Please design the long lower rail for a machine stand. It ties a front leg to a rear leg near the floor and keeps them from spreading.

The legs are 50 mm square steel tube, and their facing sides are 650 mm apart. The rail's centreline runs 180 mm over the floor. Its outer side lies flush with the legs' outer sides, and it may not stand out past their inner sides.

The whole machine weighs about 103 kg with its stand, but little of that reaches this rail. The worst case is a 100 kg person stepping on its middle. It lives in a dry workshop. We need 20 a year.

A step in the middle is the load that counts: 981 N x 650 / 4 = 159 N·m, taking the ends as free to turn.

I use 35 mm square tube with a 2.5 mm wall in S235, which welds readily to the legs. It fits within their 50 mm width. At mid-span, with the vent hole counted, the stress is about 57 N/mm² against a yield of 235.

The rail is sawn square to 650 mm, the distance between the legs. Welding closes its ends, so a 4 mm hole in the middle of the underside lets the hot air out. Twenty a year need nothing more than a saw and a drill.

The model, in build123d:

```python
"""Low rail. The origin is the middle of its centreline, 180 mm over the floor; x runs along the rail and z points up."""

from collections import namedtuple
from math import radians, tan
from build123d import *

STAND_L = 750
LEG = 50
RAIL, RAIL_WALL = 35, 2.5
BEAM_H = 60
POINT = 0.3  # a drill's point, in diameters
UP = (0, 0, 1)
Holes = namedtuple("Holes", "kind at way d depth through pitch recess sink", defaults=(True, 0, None, 0))
Bar = namedtuple("Bar", "axis w h wall start end start_cut end_cut r", defaults=(0, 0, 0))


def corner_r(bar):
    """A box tube's outer corner: two walls, unless it has a radius of its own."""
    return bar.r or 2 * bar.wall


def drilled(at, way, d, depth, through=True):
    return Holes("drill", at, way, d, depth, through)


def core_d(holes):
    """The stock drill that goes before a tap or a reamer."""
    return round((holes.d - (holes.pitch or 0.2)) * 10 + 0.01) / 10


def drill_depth(holes):
    """How deep the full diameter of that drill goes."""
    return holes.depth + (0 if holes.through else {"tap": 3 * holes.pitch, "ream": 1}.get(holes.kind, 0))


def pair(a):
    return (-a / 2, a / 2)


def sink(*sets):
    """Cuts sets of holes into the part that is being built."""
    for h in sets:
        r = h.d / 2
        if h.recess:
            side = [(h.recess[0] / 2, 0), (h.recess[0] / 2, h.recess[1]), (r, h.recess[1])]
        else:
            side = [(h.sink / 2, 0), (r, h.sink / 2 - r)] if h.sink else [(r, 0)]
        side.append((r, h.depth))
        if h.through or h.kind == "seat":
            side.append((0, h.depth))
        elif h.kind == "drill":
            side.append((0, h.depth + POINT * h.d))
        else:
            core, deep = core_d(h), drill_depth(h)
            side += [(core / 2, h.depth), (core / 2, deep), (0, deep + POINT * core)]
        tool = Solid.revolve(Face(Wire.make_polygon([(x, 0, z) for x, z in [(0, 0), *side]])), 360, Axis.Z)
        with Locations(*[Plane(p, z_dir=h.way) for p in h.at]):
            add(tool, mode=Mode.SUBTRACT)


LONG_RAIL = Bar("X", RAIL, RAIL, RAIL_WALL, *pair(STAND_L - 2 * LEG))
RAIL_VENT = drilled([(0, 0, -RAIL / 2)], UP, 4, RAIL_WALL)  # lets the air out in welding
bar = LONG_RAIL
holes = [RAIL_VENT]

plane = Plane.YZ if bar.axis == "X" else Plane.XY
across = plane.y_dir if bar.axis == "X" else plane.x_dir
with BuildPart() as part:
    with BuildSketch(plane.offset(bar.start - BEAM_H)):
        if bar.wall:
            RectangleRounded(bar.w, bar.h, corner_r(bar))
            RectangleRounded(bar.w - 2 * bar.wall, bar.h - 2 * bar.wall, corner_r(bar) - bar.wall, mode=Mode.SUBTRACT)
        else:
            Rectangle(bar.w, bar.h)
    extrude(amount=bar.end - bar.start + 2 * BEAM_H)
    for place, cut, keep in ((bar.start, bar.start_cut, Keep.TOP), (bar.end, bar.end_cut, Keep.BOTTOM)):
        split(bisect_by=Plane(plane.z_dir * place, z_dir=plane.z_dir - across * tan(radians(cut))), keep=keep)
    sink(*holes)

result = part.part
```
